One bracket under a robot's deck is to carry the main switch, the charging socket and the fuse holder. Measure from the deck's underside, midway between two M4 clearance holes at x 0, y ±25.5; x negative points to the deck's left edge, at x = −59. Screws come from above.

- Switch: M16 thread, 18 mm collar, nut 19 mm across flats. The button stands 7 mm out of its panel and must end 2 mm beyond the deck's edge. A hand or shoe may push it with 50 N.
- Socket and fuse holder: M12 threads, collars up to 15 mm. A hand must reach both, though a wheel stands beyond x = −76 from y = 13 rearward.

Keep between y −44 and +38, and within 45 mm below the deck. Indoor use, 500 a year.

The switch has to come out to the deck's edge, while socket and fuse need hand room in front of them because of the wheel. One sheet does both. A 2 mm slit divides it into a tongue with its panel at x = −54 and a wider panel set back at x = −21. Both bend down from a common foot.

It is laser cut from 2 mm 5052-H32, bent and powder coated. The holes are 16.2 and 12.2 mm, 23 mm apart and 18 mm below the deck, so nuts and collars clear each other.

The tongue is 24 mm wide. Pushed with 50 N it sees 50 × 18 / (24 × 2²/6) = 56 N/mm² and gives about 0.6 mm at its end. The slit stops 14 mm short of the screw line, where the foot is 70 mm wide. Pressed-in M4 nuts take the screws from above.

The part in build123d (millimetres):

```python
"""Switch bracket. Its foot lies against the deck at z = 0, with the screws on x = 0."""

from build123d import *

DECK_W = 200
DECK_R = 2
CLINCH = {3: (4.2, 6.3, 1.5), 4: (5.4, 7.9, 2), 5: (6.4, 8.7, 2)}  # self-clinching nuts: hole, body, height
PANEL_AT, PANEL_SCREW_PITCH = (-41, 61.5), 51
PANEL_T, PANEL_L, PANEL_H, PANEL_FRONT, PANEL_BACK, PANEL_CORNER = 2, 70, 31, 21, 8, 6
PANEL_DROP, PANEL_PITCH = 18, 23
PANEL_HOLES = {-PANEL_PITCH: 16.2, 0: 12.2, PANEL_PITCH: 12.2}  # 16 mm switch, GX12 socket, 5 x 20 fuse holder
BUTTON_L, BUTTON_TRAVEL = 7, 2
TONGUE_FRONT = PANEL_AT[0] + DECK_W / 2 + BUTTON_TRAVEL - BUTTON_L  # the button stands out of the deck's edge by its travel, for a flat hand or a shoe
TONGUE_W, PANEL_SLIT = PANEL_L - 2 * PANEL_PITCH, 2
PANEL_FRONTS = (TONGUE_FRONT, PANEL_FRONT, PANEL_FRONT)  # socket and fuse stay back, where the rear wheel leaves room for a hand
PANEL_ARMS = [(TONGUE_FRONT, -PANEL_L / 2, TONGUE_W), (PANEL_FRONT, TONGUE_W + PANEL_SLIT - PANEL_L / 2, PANEL_L - TONGUE_W - PANEL_SLIT)]  # front, first y, width
SLIT_END = (2 * PANEL_T + PANEL_SLIT - PANEL_FRONT, TONGUE_W + (PANEL_SLIT - PANEL_L) / 2)

t = PANEL_T
with BuildPart() as bracket:
    for front, y, width in PANEL_ARMS:
        with BuildSketch(Plane.XZ.offset(-y)) as section:
            with BuildLine():
                Polyline((PANEL_BACK, 0), (-front, 0), (-front, -PANEL_H), (t - front, -PANEL_H), (t - front, -t), (PANEL_BACK, -t), close=True)
            make_face()
            for x, z, radius in ((t - front, -t, t), (-front, 0, 2 * t)):
                fillet(section.vertices().sort_by_distance((x, z, 0))[0], radius)
        extrude(amount=-width)
    with Locations(SLIT_END):
        Box(PANEL_BACK - SLIT_END[0], PANEL_SLIT, t, align=(Align.MIN, Align.CENTER, Align.MAX))
        Hole(PANEL_SLIT / 2, t)
    fillet(bracket.edges().filter_by(Axis.X).group_by(Axis.Z)[0], PANEL_CORNER)
    fillet(bracket.edges().filter_by(Axis.Z).group_by(Axis.X)[-1], DECK_R)
    with GridLocations(0, PANEL_SCREW_PITCH, 1, 2):
        Hole(CLINCH[4][0] / 2, t)
    for front, (y, d) in zip(PANEL_FRONTS, PANEL_HOLES.items()):
        with Locations(Plane.YZ.offset(t - front) * Pos(y, -PANEL_DROP)):
            Hole(d / 2, t)

result = bracket.part
```
